Three wheel carriers grip a tube from three sides. They slide between two discs, of which this is the front one. It must guide them straight in and out and end their travel.

- Carriers at 90, 210 and 330 degrees. Each has a brass shoe 13.9 mm wide and 38 long with round ends, whose centre moves from radius 83.8 to 116.3 mm. The shoe reaches 5 mm into this disc.
- Side force on a shoe from clamping: 190 N.
- Each carrier's end face is 40 mm wide and lies 1 mm behind the disc. It must not rattle endways.
- A 116.12 mm bush is pressed into the centre.
- Three rods with 9.96 mm spigots, 2.5 long, at radius 133 and 55, 175 and 295 degrees, held by M6 countersunk screws from the front.
- Another disc turns 2 mm in front. A ring fixed to that disc surrounds this one and leaves a radius of 146.5 mm free.

Radial guidance at three places, a bush seat and three rod holes fit in one plate, so I laser cut it from 6 mm S235 and mill the bore and guide slots to size.

The slots are 14 mm wide, 0.1 mm over the shoes. They run from radius 64.8 to 135.3 mm, exactly the shoes' reach, so their round ends are the stops. Over the shoe's 24 mm of straight side, 190 N is 1.6 MPa on average.

The disc is 286 mm across, which leaves 7.7 mm outside the slots and 3.5 mm to the ring around it. Between the three 94 mm wide spokes, windows take out weight.

Rod holes are 10 mm and countersunk in front, because anything proud would meet the disc 2 mm away. Beside each slot are two M6 holes at radius 91. Brass-tipped screws in them bear on the carrier's end face through the whole stroke and take up the 1 mm.

The model, in CadQuery:

```python
"""Front cage disc."""

from math import cos, radians, sin
import cadquery as cq


def polar(radius, angle):
    return (radius * cos(radians(angle)), radius * sin(radians(angle)))


def thirds(radius, angle):
    return [polar(radius, angle + 120 * k) for k in range(3)]


SINK = {3: 6.8, 4: 9.0, 5: 11.3, 6: 13.5}  # countersinks for ISO 10642
PLATE = 6
WINDOW_CORNER = 9
SPOKE_ANGLE = 90
SPIGOT_D = 10
BUSH_D = 116
WINDOW_R = 121
TUBE_D = 40
CAGE_R = 143
CAGE_TIE_R = 133
CAGE_TIE_ANGLE = 55
CAGE_TIES = thirds(CAGE_TIE_R, CAGE_TIE_ANGLE)
CAGE_HUB_R, CAGE_SPOKE = 76, 94
WHEEL_D = 100
SQUEEZE = 0.7
AXLE_R = TUBE_D / 2 + WHEEL_D / 2 - SQUEEZE
PIN_V = 34
SHOE_SCREW_V = 16
SHOE_LENGTH = 38
GUIDE_WIDTH = 14
SHOE_V = (PIN_V + SHOE_SCREW_V) / 2
JAW_OPEN, JAW_SHUT = 22, 10.5  # open, the wheels clear 82.6; shut, they grip 19
GUIDE_FROM = AXLE_R + SHOE_V - SHOE_LENGTH / 2 - JAW_SHUT
GUIDE_TO = AXLE_R + SHOE_V + SHOE_LENGTH / 2 + JAW_OPEN
GIB = 6
CAGE_GIBS = [p for side in (-1, 1) for p in thirds(91, SPOKE_ANGLE + 9 * side)]

window_profile = (
    cq.Sketch()
    .circle(WINDOW_R)
    .circle(CAGE_HUB_R, mode="s")
    .parray(CAGE_R / 2, 0, 360, 3)
    .rect(CAGE_R, CAGE_SPOKE, mode="s")
    .reset()
    .vertices()
    .fillet(WINDOW_CORNER)
)
windows = (
    cq.Workplane("XY")
    .placeSketch(window_profile)
    .extrude(PLATE)
    .rotate((0, 0, 0), (0, 0, 1), SPOKE_ANGLE)
)

result = (
    cq.Workplane("XY")
    .circle(CAGE_R)
    .extrude(PLATE)
    .cut(windows)
    .faces(">Z")
    .workplane(origin=(0, 0, PLATE))
    .tag("outer")
    .polarArray((GUIDE_FROM + GUIDE_TO) / 2, SPOKE_ANGLE, 360, 3)
    .slot2D(GUIDE_TO - GUIDE_FROM, GUIDE_WIDTH)
    .cutThruAll()
    .workplaneFromTagged("outer")
    .hole(BUSH_D)
    # Reamed for the spigots, and countersunk on the outer face.
    .workplaneFromTagged("outer")
    .pushPoints(CAGE_TIES)
    .cskHole(SPIGOT_D, SINK[6], 90)
    .workplaneFromTagged("outer")
    .pushPoints(CAGE_GIBS)
    .hole(GIB)
)
```
